This plate carries a 12 kg indoor robot that tips easily, so weight low down helps; 100 are needed a year. From its centre, y forward, it takes M5 posts at (±36, ±36), (±95, 95), (±60, −120); M5 pivot-block screws at (±99.8, 62 ± 8.5); M5 spring anchors at (±101, 21); caster mounts, three M4 each on 38 mm circles, at (0, ±130), (±89, −80); battery screws, M4, at (±79, 86 ± 14); six M4 standoffs and eight sensors (M3, 27 mm apart) at radius 149; and three 76 × 44 mm boards at (±66, 0), (0, −73). The M8 stems of the casters at (±89, −80) reach 2 mm up into the plate, and from below four M4 shell screws, with heads 7.6 mm across, and their key must pass through it, at radius 132 and −25°, 38°, 142° and 205° from the x axis. The 82 mm wheels turn between x = 118 and 142, their axle 22 mm below the underside, and rise 4.8 mm, while each wheel arm's horn, 8 × 12 mm, passes up at (±111, 62) from a pivot 37 mm below and must stop at 7° of drop.

Nearly everything bolts to this plate, so it is one flat disc with no folds. I cut it by laser from 4 mm mild steel, drill and tap it in a jig, and zinc-plate it. Steel gives the 40 threads M3 to M5 a full 4 mm of hold without inserts. It also puts about 670 cm² × 0.4 cm × 7.85 g/cm³ = 2.1 kg low in the robot, where aluminium would give a third of that.

The disc is 310 mm across, which leaves metal outside the sensor screws. Notches from x = 116, 82 mm long, clear the tyres by 2 mm at the side and by over 2 mm at the ends when the wheels are fully up.

Each horn passes through a 10 × 22.2 mm slot. That leaves 1 mm at each side, and the slot's rear end stops the arm at 7°, so no separate stop is needed. Three 19 mm holes take cable bushings, and the boards stand on pressed-in standoffs.

The model, in build123d:

```python
"""Chassis plate."""

import math
from build123d import *

CLEAR = {2.5: 2.9, 3: 3.4, 4: 4.5, 5: 5.5, 6: 6.6, 8: 9, 12: 13.5}  # ISO 273, medium
CLINCH_D = 4.2
PAN_POST_R, SKIRT_SCREW_ANGLES, REAR_POST_ANGLES = 149, (32, 66, 114, 148), (246, 294)
FIX_R = 132
FRONT_FIX_ANGLES = (-25, 38, 142, 205)
CHASSIS_Z = 63
CHASSIS_T = 4
PLATE_D = 310
CHASSIS_TOP = CHASSIS_Z + CHASSIS_T
INNER_POST, OUTER_POSTS = 36, ((95, 95), (60, -120))
WHEEL_NOTCH_X, WHEEL_NOTCH_HALF, ACCESS_HOLE = 116, 41, 10
BUSHING_HOLE = 19
CHASSIS_BUSHINGS = ((0, -38), (51, -92), (0, 34))
DROP_R = 149
DROP_PITCH = 27
DROP_PAIRS = ((23, 75), (157, 105), (203, 255), (337, 285))  # beside a tyre, beside a caster: on any heading a sensor passes an edge before a wheel does
MOTOR_FACE_X = 107
PIVOT_Y = 62
PIVOT_Z = 26
BRACKET_T = 8
HORN_W = 12
HORN_PLAY = 1
DROOP = 7
BLOCK_T = 12
BLOCK_SCREW_PITCH = 17
BUSH_FLANGE = (24, 1)
END_FLOAT = 0.2
BLOCK_X = MOTOR_FACE_X - END_FLOAT - BUSH_FLANGE[1] - BLOCK_T
SPRING_L = 46
SPRING_X = 101
ANCHOR_GROOVE = (5, 2)
ANCHOR_Y = PIVOT_Y + ANCHOR_GROOVE[0] - SPRING_L
END_CASTER_Y = 130  # front and tail caster, on the centre line
REAR_CASTER = (89, -80)
FLANGE_PCD = 38
BATTERY_Y = 86
STRAP_SCREW_X = 79
STRAP_SCREW_PITCH = 28
BOARD_INSET = 4
DRIVER_SIZE = (76, 44)
DRIVER_SPOTS = ((66, 0, 90), (-66, 0, 90), (0, -73, 0))  # x, y, turn: right wheel, left wheel, lift


def tan(degrees):
    return math.tan(math.radians(degrees))


def cos(degrees):
    return math.cos(math.radians(degrees))


def polar(r, degrees):
    return r * math.cos(math.radians(degrees)), r * math.sin(math.radians(degrees))


def circle_of(r, angles):
    return [polar(r, a) for a in angles]


def both_sides(*points):
    return [(side * x, y) for x, y in points for side in (1, -1)]


def corners(x, y):
    return both_sides((x, y), (x, -y))


def around(centres, points):
    return [(x + u, y + v) for x, y in centres for u, v in points]


def holes(sketch_points, d):
    """A sketch of round holes."""
    with BuildSketch() as sketch:
        with Locations(*sketch_points):
            Circle(d / 2)
    return sketch.sketch


def board_holes(size):
    return corners(size[0] / 2 - BOARD_INSET, size[1] / 2 - BOARD_INSET)


def spot(place, z=0.0):
    x, y, turn = place
    return Location((x, y, z), (0, 0, turn))


def on_spot(place, points):
    return [tuple((spot(place) * Pos(x, y)).position)[:2] for x, y in points]


FLANGE_ANGLES = (90, 210, 330)
INNER_POSTS = corners(INNER_POST, INNER_POST)
POSTS = INNER_POSTS + both_sides(*OUTER_POSTS)
REAR_CASTERS = both_sides(REAR_CASTER)
MOUNT_SPOTS = [*[(x, y, 0) for x, y in REAR_CASTERS], (0, END_CASTER_Y, 180), (0, -END_CASTER_Y, 0)]  # right, left, front, tail
FLANGE_SCREWS = circle_of(FLANGE_PCD / 2, FLANGE_ANGLES)
MOUNT_SCREWS = [p for place in MOUNT_SPOTS for p in on_spot(place, FLANGE_SCREWS)]
PAN_POSTS = circle_of(PAN_POST_R, SKIRT_SCREW_ANGLES + REAR_POST_ANGLES)
STRAP_SCREWS = corners(STRAP_SCREW_X, STRAP_SCREW_PITCH / 2)
DROP_ANGLES = [a for pair in DROP_PAIRS for a in pair]
DROP_SPOTS = [(*polar(DROP_R, a), a - 90) for a in DROP_ANGLES]
DROP_SCREWS = [p for place in DROP_SPOTS for p in on_spot(place, both_sides((DROP_PITCH / 2, 0)))]
DRIVER_STUDS = [p for place in DRIVER_SPOTS for p in on_spot(place, board_holes(DRIVER_SIZE))]
BLOCK_SCREWS = both_sides(*[(BLOCK_X + BLOCK_T / 2, PIVOT_Y + way * BLOCK_SCREW_PITCH / 2) for way in (1, -1)])
ANCHORS = both_sides((SPRING_X, ANCHOR_Y))
BRACKET_X = MOTOR_FACE_X + BRACKET_T / 2
STRAP_FIXINGS = around([(0, BATTERY_Y)], STRAP_SCREWS)
CHASSIS_M4 = STRAP_FIXINGS + PAN_POSTS + MOUNT_SCREWS
HORN_SLOT = (BRACKET_T + 2 * HORN_PLAY, HORN_W / cos(DROOP) + 2 * (CHASSIS_TOP - PIVOT_Z) * tan(DROOP))  # its rear end stops the wheels' drop


def chassis_blank():
    with BuildSketch() as sketch:
        Circle(PLATE_D / 2)
        with Locations(*both_sides((PLATE_D / 2, 0))):
            RectangleRounded(PLATE_D - 2 * WHEEL_NOTCH_X, 2 * WHEEL_NOTCH_HALF, 4, mode=Mode.SUBTRACT)
        fillet([v for v in sketch.vertices() if abs(v.X) > WHEEL_NOTCH_X + 10], 4)
        with Locations(*both_sides((BRACKET_X, PIVOT_Y))):
            RectangleRounded(*HORN_SLOT, HORN_PLAY, mode=Mode.SUBTRACT)
        for d, points in ((CLEAR[5], POSTS + BLOCK_SCREWS), (CLEAR[8], REAR_CASTERS), (ACCESS_HOLE, circle_of(FIX_R, FRONT_FIX_ANGLES)), (BUSHING_HOLE, CHASSIS_BUSHINGS)):
            add(holes(points, d), mode=Mode.SUBTRACT)
    return sketch.sketch


with BuildPart() as plate:
    extrude(chassis_blank(), CHASSIS_T)
    for d, points in ((5, ANCHORS), (4, CHASSIS_M4), (3, DROP_SCREWS), (CLINCH_D, DRIVER_STUDS)):
        extrude(holes(points, d), CHASSIS_T, mode=Mode.SUBTRACT)

result = plate.part
```
